Ten robot cables, up to 5 mm thick each and 15.8 mm as a bundle, must pass out through a turning steel sleeve of 97 mm bore without touching it. A fixed motor shares the sleeve's axis: its 52 mm encoder lies inside the sleeve, and its 60 mm brake housing ends 1 mm beyond the face of two cast posts, which have M3 threads 45.5 mm below the axis and 16 mm to each side. The sleeve runs from 10 to 39 mm beyond that face, and the cables come up from below and turn outward; the guide that holds them still has to let them be laid in from the side, and 200 are needed a year.

The bundle has to fit between encoder and sleeve, 26 and 48.5 mm from the axis. I put a tube of 16.6 mm bore and 2 mm wall 36 mm below the axis. Its lower side then clears the sleeve by 2.2 mm, and its upper side, open at the slit, clears the encoder by 1.1.

It is 45 mm long, 6 mm more than the sleeve's far end. The entry flares by 4.7 mm in radius to ease the cables' bend, and is cut away round the brake housing. The flare is a cone that leans only 27 degrees, while the cables come up square to the tube, so they bend over its mouth as well. A plain edge there, or at the tube's outer end, would chafe the sheaths, so both ends are fully round, with a radius of 1 mm. A 7 mm slit along the top takes the cables one by one while the guide is off its posts; once it is on, the encoder above closes all but the slit's last 5 mm. The edges of the slit and of the cut-away would chafe them too, and are rounded by at least 0.5 mm. The ear reaches 51.7 mm from the axis and can't pass the sleeve, so the guide is filled and screwed on first, and the sleeve then goes in over the cables' free ends. After that a cable can only be threaded through endwise.

A 3 mm ear with two holes sits on the posts. The flare, slit and cut-away would need a costly mould for 200 a year, so I have it sintered in PA12, which is also kind to cable sheaths.

CAD program (CadQuery, mm):

```python
"""J2 guide. It stands still with the motor, and keeps the harness 2 clear of the turning sleeve. The leads go in through the slit, before the guide is screwed on.
The origin is on the tube's axis at the posts' face. z points outward and y down, so the motor's axis is at y = -36 and the slit on the -y side."""

import math
import cadquery as cq

J2_AHEAD, J2_HEIGHT = 65, 528
CLEAR = {3: 3.4, 4: 4.5, 5: 5.5, 6: 6.6, 8: 9}

MOTOR_750_BRAKE_D = 60
GUIDE_AT = (-J2_AHEAD, J2_HEIGHT - 36)
GUIDE_SCREWS = [(-16, -9.5), (16, -9.5)]
GUIDE_BORE, GUIDE_WALL, GUIDE_LENGTH, GUIDE_EAR = 16.6, 2, 45, 3
GUIDE_SLIT = 24  # degrees to each side, which leave 7 mm between the rounded edges


def round_wall(low, high, opening):
    """A wall turned about z, between the middles (radius, z) of its two round rims.
    It stands open by some degrees to each side of -y, and its edges there are rounded."""
    (r0, z0), (r1, z1) = low, high
    return (
        cq.Workplane("XZ")
        .moveTo((r0 + r1) / 2, (z0 + z1) / 2)
        .slot2D(math.dist(low, high) + GUIDE_WALL, GUIDE_WALL, math.degrees(math.atan2(z1 - z0, r1 - r0)))
        .revolve(360 - 2 * opening, (0, 0, 0), (0, 1, 0))
        .faces("%PLANE")
        .edges()
        .fillet(0.5)
        .rotate((0, 0, 0), (0, 0, 1), opening - 90)
    )


lip, flare, motor = GUIDE_WALL / 2, 3.7, J2_HEIGHT - GUIDE_AT[1]
middle = GUIDE_BORE / 2 + lip  # of the tube's wall
rim, room = middle + flare + lip, MOTOR_750_BRAKE_D / 2 + 1
cut_away = math.degrees(math.acos((rim**2 + motor**2 - room**2) / (2 * rim * motor)))  # keeps the mouth 1 clear of the brake housing
mouth = round_wall((middle + flare, lip), (middle, lip + 2 * flare), cut_away)
tube = round_wall((middle, 8 + lip), (middle, GUIDE_LENGTH - lip), GUIDE_SLIT)

ear = (
    cq.Workplane("XY")
    .moveTo(0, -GUIDE_SCREWS[0][1])
    .slot2D(2 * GUIDE_SCREWS[1][0] + 7, 7)
    .extrude(GUIDE_EAR)
)
inside = cq.Workplane("XY").circle(rim - lip / 2).extrude(GUIDE_EAR, taper=26.6)
screw_holes = (
    cq.Workplane("XY")
    .pushPoints([(x, -z) for x, z in GUIDE_SCREWS])
    .circle(CLEAR[3] / 2)
    .extrude(GUIDE_EAR)
)

guide = (
    ear.cut(inside)  # the ear ends inside the mouth's wall
    .union(mouth)
    .union(tube)
    .cut(screw_holes)
)

result = guide
```
